540,000 of these sheets a year are stacked into the 90 mm iron core of servo motor stators. The core is shrunk into a 55.92 mm bore and surrounds a ten-pole magnet rotor of 31 mm diameter, which turns at 3,000 rpm and gives up to 6 N m. It carries twelve coils, one to a tooth, each of 42 turns of 0.53 mm wire over a 0.25 mm liner, laid by a needle 1.7 mm thick. Measured from the axis, end insulators locate with three 1 mm pegs at 26.6 mm radius, in line with every fourth tooth, and a 2 mm clocking pin reaches in to 27 mm, in line with the tooth next to a peg.

Ten poles at 3,000 rpm reverse the iron's field at 250 Hz, so the core is built of thin insulated sheet: M400-50A, 0.5 mm, with bonding varnish. At this number a progressive die pays, and it stacks the sheets as it cuts them.

The outside is 56 mm for 0.08 mm of shrink, and the 32 mm bore leaves a 0.5 mm air gap. The teeth have parallel sides, 3.6 mm apart. Behind each slot the ring is 2.1 mm thick at its thinnest, more than half a tooth, which is the share of flux that it carries. The slot mouth is 2.2 mm, so the needle passes with 0.25 mm a side.

The 1.2 mm peg holes lie behind teeth, where there is no slot to thin the iron. The pin's notch is 2.2 mm wide and goes in to 26.8 mm, so the pin locates on the notch's sides and never touches its floor.

The part in CadQuery (millimetres):

```python
"""Stator lamination."""

from math import atan2, cos, degrees, hypot, radians, sin, tan
import cadquery as cq

BODY_W = 64
SHEET = 0.5
STATOR_D = 56
STATOR_BORE = 32
SLOTS, TOOTH_W, SLOT_FLOOR, SLOT_R = 12, 3.6, 25, 0.5  # across and along a tooth
SLOT_MOUTH, TIP_BACK = 2.2, 17  # across and along a slot
HALF_PITCH = 180 / SLOTS
PIN_D = 2
PIN_L = 5
PIN_ANGLE = 270
PIN_NOTCH_W, PIN_NOTCH_FLOOR = PIN_D + 0.2, BODY_W / 2 - PIN_L - 0.2
PEG_R = 26.6
PEG_HOLE = 1.2


def polar(radius, angle):
    return radius * cos(radians(angle)), radius * sin(radians(angle))


def turned(point, angle):
    return polar(hypot(*point), degrees(atan2(point[1], point[0])) + angle)


def slot():
    """One slot about +x with its mouth, from inside the bore."""
    flank, lean = TOOTH_W / 2, radians(HALF_PITCH)
    side = [(TIP_BACK, flank / cos(lean) - TIP_BACK * tan(lean)), turned((SLOT_FLOOR, flank), -HALF_PITCH)]
    corners = side + [(SLOT_FLOOR / cos(lean), 0)] + [(x, -y) for x, y in reversed(side)]
    mouth_start = STATOR_BORE / 2 - 1
    mouth = (
        cq.Workplane("XY")
        .box(TIP_BACK + 1 - mouth_start, SLOT_MOUTH, SHEET, centered=(False, True, False))
        .translate((mouth_start, 0, 0))
    )
    return cq.Workplane("XY").polyline(corners).close().extrude(SHEET).edges("|Z").fillet(SLOT_R).union(mouth)


def pin_notch(angle=PIN_ANGLE):
    out = STATOR_D / 2 + 0.4
    return (
        cq.Workplane("XY")
        .box(out - PIN_NOTCH_FLOOR, PIN_NOTCH_W, SHEET, centered=(False, True, False))
        .edges("|Z and <X")
        .fillet(0.3)
        .translate((PIN_NOTCH_FLOOR, 0, 0))
        .rotate((0, 0, 0), (0, 0, 1), angle)
    )


lamination = (
    cq.Workplane("XY")
    .circle(STATOR_D / 2)
    .circle(STATOR_BORE / 2)
    .polarArray(PEG_R, 0, 360, 3)
    .circle(PEG_HOLE / 2)
    .extrude(SHEET)
)
slot_tool = slot()
for i in range(SLOTS):
    lamination = lamination.cut(slot_tool.rotate((0, 0, 0), (0, 0, 1), (2 * i + 1) * HALF_PITCH))

result = lamination.cut(pin_notch())
```
